The slewing head of a hand-guided lifting arm needs an end stop. Your part hangs from the head and carries a bought polyurethane roll, which runs against a fixed steel tongue at each end of the swing.

Datum is the underside of the head's foot, a level steel plate 15 mm thick with 38 mm of metal around your axis.
- Roll: 90 mm outside, 32 mm bore, 45 mm long. Its upper face sits 51 mm below the datum and must be backed.
- A 50 mm washer and an M16 x 25 screw close the roll from below.
- A brake disc lies between the foot and the roll's level; its rim passes 47 mm from your axis.

The stop absorbs 100 J. With the roll squeezed about 12 mm, that peaks near 17 kN sideways at the roll's middle. Indoor use, 24 a year.

The pin is a cantilever: 17 kN acts 51 + 22.5 = 73.5 mm below the plate. A 45 mm shank has a section modulus of 8.9 cm³, so it sees 140 MPa, which suits S355. It also passes the disc's rim with 47 - 22.5 = 24.5 mm to spare.

It is turned from bar, since every feature is round about one axis. The shank is 74 mm long: 51 below the plate, 15 through it and 8 above, so that it can be welded on both faces.

Below the shank a 32 mm spigot, 45 mm long, fills the roll's bore. The step between the two diameters backs the roll. At the step the spigot carries 17 kN x 22.5 mm over 3.2 cm³, or 119 MPa. An M16 thread, 25 mm deep, takes the screw for the washer. Both ends have 1 mm chamfers to lead into plate and roll.

The model, in build123d:

```python
"""Stop pin, drawn upside down: z = 0 is its shoulder, 51 mm below the foot's underside, and z points down. The shank is welded through the foot, the spigot carries the buffer."""

from build123d import *

LEAD = 1  # lead-in chamfer
PITCH = {5: 0.8, 6: 1, 8: 1.25, 10: 1.5, 12: 1.75, 16: 2, 24: 3}
CORE = {5: 4.2, 6: 5, 8: 6.8, 10: 8.5, 12: 10.2, 16: 14}
DISC_GAP = 22
FOOT_T = 15
BUMPER_L = 45
BUMPER_DROP = 29
BUMPER_SCREW = 16
STOP_PIN_D = 45
STOP_SPIGOT = 32
STOP_PIN_UP = 8
CAP_DEEP = 25
FOOT_TOP = DISC_GAP + FOOT_T
STOP_PIN_L = STOP_PIN_UP + FOOT_TOP + BUMPER_DROP
UP, DOWN = (Align.CENTER, Align.CENTER, Align.MIN), (Align.CENTER, Align.CENTER, Align.MAX)


def tapped(d, depth):
    """A blind thread down from the places at hand, with its core hole and the drill's point."""
    core, floor = CORE[d], depth + 3 * PITCH[d]
    Cylinder(d / 2, depth, align=DOWN, mode=Mode.SUBTRACT)
    Cylinder(core / 2, floor, align=DOWN, mode=Mode.SUBTRACT)
    with Locations((0, 0, -floor)):
        Cone(0, core / 2, 0.3 * core, align=DOWN, mode=Mode.SUBTRACT)


def rims(part, d):
    """The round edges of that diameter."""
    return part.edges().filter_by(GeomType.CIRCLE).filter_by(lambda e: abs(2 * e.radius - d) < 0.005)


with BuildPart() as part:
    Cylinder(STOP_PIN_D / 2, STOP_PIN_L, align=DOWN)
    Cylinder(STOP_SPIGOT / 2, BUMPER_L, align=UP)
    chamfer([*rims(part, STOP_PIN_D), rims(part, STOP_SPIGOT).sort_by(Axis.Z)[-1]], LEAD)
    with Locations((0, 0, BUMPER_L)):
        tapped(BUMPER_SCREW, CAP_DEEP)

result = part.part
```
